We need a black trim piece for a toy robot's right leg, running down the shin and out over the knee. Take as datum the line where shin and instep meet, at the middle of the trim.

- The shin rises from there, leaning back 1 degree. Its flat is 11 mm wide and its wall 1.5 mm thick.
- 17.4 mm up, that wall has a notch 10.4 mm wide, open at the top, with free room to 5 mm behind the shin's face. The torso closes over it at 19 mm.
- The instep falls forward at 36 degrees, also 1.5 mm thick. Its flat reaches 10 mm inboard, 13 mm outboard and 33 mm down the slope.
- It has two upright holes, 2.7 mm wide and 3.1 mm fore and aft: one 5 mm down the slope, the other 12 mm down and 3.5 mm outboard, both taken at the middle of the wall's thickness.

Children will pick at its edges with their nails, and it must not come off. 60,000 a year.

The trim has to hold at both ends, because a nail will start at whichever edge is free. I mould it in black ABS as one bent piece: a strip 10.6 mm wide and 1.5 mm thick up the shin, and a knee plate of the same thickness on the instep.

The top turns over the shin's wall through the notch and ends in a hook 2.5 mm long behind it. Once the torso is on, the hook can't lift out. At the knee, two 2.5 mm studs go through the holes and are heat staked to heads 4.6 mm across, which can't pass back through holes 2.7 mm wide.

Hook and studs point the same way, square to the knee plate. So the piece goes on in one straight push, and it leaves a plain two-part mould in that direction too. The strip's sides have 1 degree of draft for it.

Four small ridges cross the shin and five cross the knee, as decoration.

CAD program (CadQuery, mm):

```python
"""Right leg strip, drawn as staked. For the mould, set staked = False: that gives the plain studs.

The origin is the brief's datum. Y points up the instep and Z square to it (the knee's frame), so the shin slants.
X points outboard in the figures below, and inboard in the finished piece, which is mirrored at the end.
"""

from math import cos, radians, sin, tan
import cadquery as cq

WALL = 1.5
DRAFT = 1
PIN_DRAFT = 0.6  # on the studs' ends before staking
STAKE_D, STAKE_STUD_H, STAKE_HEAD_D, STAKE_HEAD_H = 2.5, 3.5, 4.6, 1  # heat stakes
RAMP_SLOPE = 36
STRIP_W = 10.6
STRIP_T = 1.5
STRIP_RIB_PITCH = 5.2
STRIP_RIB_H = 0.7
STRIP_L, HOOK_T, HOOK_L = 18.9, 1.4, 2.5  # its top hooks over the shin's wall, under the torso
KNEE = [(-9.6, 0), (-4.9, -16), (10, -16.5), (10.8, 0)]  # on the instep, from the strip's foot
KNEE_RIB_PITCH = 2.9
KNEE_STAKES = [(0, -5), (3.5, -12)]
DOWN = (0, 0, -1)


def slope(degrees):
    return tan(radians(degrees))


def rib(at, way, length, wide, thick, draft):
    """A rib or slot, wide x thick at its start, which thickens by its draft."""
    more = 2 * length * slope(draft)
    return (
        cq.Workplane(cq.Plane(at, (1, 0, 0), way))
        .rect(wide, thick)
        .workplane(offset=length)
        .rect(wide + more, thick + more)
        .loft(ruled=True)
    )


def shin_point(along, out=0):
    """A point of the shin's face in the knee's frame (y, z), or `out` ahead of it."""
    turn = radians(90 - RAMP_SLOPE - DRAFT)
    return along * cos(turn) - out * sin(turn), along * sin(turn) + out * cos(turn)


def strip_back():
    """Side view of a strip's back: up the shin, over its wall, and down the hook, which points the way the studs do."""
    y, z = shin_point(STRIP_L - HOOK_T, -WALL - 0.1)
    return [(0, 0), shin_point(STRIP_L - HOOK_T), (y, z), (y + 0.15, z - HOOK_L), (y + HOOK_T + 0.15, z - HOOK_L)]


def leg_strip(staked):
    length = STRIP_L
    front = [shin_point(0, STRIP_T)]
    for k in range(4):
        at = 1.9 + k * STRIP_RIB_PITCH
        front += [
            shin_point(at - 1.3, STRIP_T),
            shin_point(at, STRIP_T + STRIP_RIB_H),
            shin_point(at + 0.4, STRIP_T + STRIP_RIB_H),
            shin_point(at + 0.8, STRIP_T),
        ]
    side = [
        *strip_back(),
        shin_point(length, -WALL - 0.7),
        shin_point(length, STRIP_T),
        *front[::-1],
        (-STRIP_T, 0),
    ]
    strip = cq.Workplane("YZ").polyline(side).close().extrude(STRIP_W / 2, both=True)
    strip = strip.intersect(
        rib((0, length, length), DOWN, length, STRIP_W - 2 * length * slope(DRAFT), 3 * length, DRAFT)
    )

    outline = cq.Sketch().polygon([*KNEE, KNEE[0]]).vertices().fillet(0.6)
    strip = strip.union(cq.Workplane("XY").placeSketch(outline).extrude(STRIP_T, taper=5))

    (x0, y0), (x1, y1), (x2, _), (x3, _) = KNEE
    for k in range(1, 6):
        y = -k * KNEE_RIB_PITCH
        inner, outer = x0 + (x1 - x0) * y / y1, x3 + (x2 - x3) * y / y1
        strip = strip.union(
            rib(((inner + outer) / 2, y, STRIP_T + 0.4), DOWN, 0.5, outer - inner - 2, 0.6, 35)
        )

    strip = strip.union(cq.Workplane("XY").pushPoints(KNEE_STAKES).circle(STAKE_D / 2).extrude(-WALL))
    ends = cq.Workplane("XY", origin=(0, 0, -WALL)).pushPoints(KNEE_STAKES)
    if staked:
        ends = ends.circle(STAKE_HEAD_D / 2).extrude(-STAKE_HEAD_H)
    else:
        ends = ends.circle(STAKE_D / 2).extrude(-STAKE_STUD_H, taper=PIN_DRAFT)
    return strip.union(ends)


staked = True
result = leg_strip(staked).mirror("YZ")
```
